The brush head of a hull robot hangs on the inner faces of two upright side plates, by one part on each side. The head must come off for service and go back level. Datum: middle of the foot, y aft, z up.

Side plate holes (y, z):
- 5.5 mm: (7, 47.4) and (-5, 55.4)
- 4 mm, for location: (-11, 44.4) and (9, 62.4)

Head plate under the foot: 5.5 mm holes at y = ±7, 4.8 mm from the side plate's face.

Room: a motor ends at y = -16.8; the nose begins at z = 87.

Load at the foot, when an outer brush is hit with 1,100 N: 1,900 N fore and aft, and up to 44 N·m about the cross axis.

Sea water. Yearly need: 200.

A plain block is enough: laser-cut from 9.53 mm aluminium 6061-T6, drilled, tapped and anodised. That thickness puts the foot's two M5 threads, 13 mm deep, in the middle of the edge, right above the head plate's holes.

It is 32 mm wide, which leaves 0.8 mm to the motor, and 68 mm high. Two M5 threads go right through for screws from outside the side plate. Two 5 mm holes take solid pins, which bring the head back to the same level each time.

At the lowest pin the moment is 1,900 x 45 + 44,000 = 130,000 N·mm. With both holes taken off, which shifts its axis by 0.9 mm, the section has 1,040 mm³ and sees 125 MPa, against about 240. The joint is more critical than the block: the pins stand 27 mm apart and may feel up to about 6 kN each before the screws' grip helps. I want that joint tested.

A slotted 4 mm spring pin would fall short: it shears at about 5.6 kN in one plane, and sooner in a stainless steel that stands sea water, while the screws' grip takes only about 0.5 kN off each pin. So the pins are solid, 5 mm thick, and go right through plate and block. In 316 cold-drawn to a yield of 600 MPa they hold 0.58 x 600 x 19.6 = 6.8 kN before they take a set. The lower hole leaves 2.5 mm to the fore edge, and its pin pushes that way with 4.6 kN: 4,600 / (2 x 2.5 x 9.53) = 97 MPa in shear, against about 140.

Each block is first drilled 4 mm, like its side plate. Before a head is hung, the block is lined up on 4 mm pins and screwed to the plate, and their pin holes are drilled out and reamed to 5 mm together; I ask the side plate's designer to allow that. The two then stay a pair. The solid pins go in with medium threadlocker, which holds them and keeps sea water out of the bare holes. For service a punch drives them inward until they clear the side plate.

The part in FreeCAD (millimetres):

```python
"""Head hanger, drawn flat from the middle of its foot.

The brief's y runs along x here and its z along y, so UP and DOWN go through the thickness and AFT points up the hanger.
HANGER_SCREWS and HANGER_PINS count from the robot's origin, 215 mm aft of the foot and 48.58 mm under it.
"""

import FreeCAD as App
import Part
from FreeCAD import Vector

SIDES = (1, -1)  # aft, fore
UP = Vector(0, 0, 1)
DOWN = Vector(0, 0, -1)
AFT = Vector(0, 1, 0)
SKIN = 1.52
BLOCK = 9.53
PITCH = {3: 0.5, 4: 0.7, 5: 0.8, 6: 1, 10: 1, 12: 1, 16: 1.5, 20: 1.5}  # fine threads from M10 on
HEAD_TOP = 85.5
TALL_POST = 34
STUD_FLANGE = 1.4
CARRIER_TOP = HEAD_TOP - SKIN - STUD_FLANGE - TALL_POST
HANGER_Y, HANGER_W, HANGER_TOP, HANGER_PITCH = -215, 32, 117, 14
HANGER_SCREWS = [(-208, 96), (-220, 104)]
HANGER_PINS = [(-226, 93), (-206, 111)]
HANGER_PIN_D = 5  # solid pins; drilled 4 mm first, then reamed together with the side plate


def drilled(at, along, d, depth):
    """A drilled hole with the drill's point below its depth."""
    return [
        Part.makeCylinder(d / 2, depth, at, along),
        Part.makeCone(d / 2, 0, 0.3 * d, at + along * depth, along),
    ]


def tapped(at, along, m, depth, run_out=3):
    """A thread so deep, drilled run_out pitches deeper."""
    return [
        Part.makeCylinder(m / 2, depth, at, along),
        *drilled(at, along, m - PITCH[m], depth + run_out * PITCH[m]),
    ]


HANGER_SCREWS_Y = [HANGER_Y + s * HANGER_PITCH / 2 for s in SIDES]
HANGER_HOLES = []
for y in HANGER_SCREWS_Y:
    HANGER_HOLES += tapped(Vector(y - HANGER_Y, 0, BLOCK / 2), AFT, 5, 13)
for y, z in HANGER_SCREWS:
    HANGER_HOLES += tapped(Vector(y - HANGER_Y, z - CARRIER_TOP, BLOCK), DOWN, 5, BLOCK + 2)
for y, z in HANGER_PINS:
    HANGER_HOLES += drilled(Vector(y - HANGER_Y, z - CARRIER_TOP, BLOCK), DOWN, HANGER_PIN_D, BLOCK + 1)

top = HANGER_TOP - CARRIER_TOP
outline = Part.makePolygon([
    Vector(HANGER_W / 2, 0, 0),
    Vector(HANGER_W / 2, top, 0),
    Vector(-HANGER_W / 2, top, 0),
    Vector(-HANGER_W / 2, 0, 0),
    Vector(HANGER_W / 2, 0, 0),
])
hanger = Part.Face(outline).extrude(UP * BLOCK)
corners = [
    e for e in hanger.Edges
    if abs(e.CenterOfMass.y - top) < 0.001 and abs(e.CenterOfMass.z - BLOCK / 2) < 0.001
]
hanger = hanger.makeFillet(4, corners)
for hole in HANGER_HOLES:
    hanger = hanger.cut(hole)

result = hanger.removeSplitter()
Part.show(result)
```
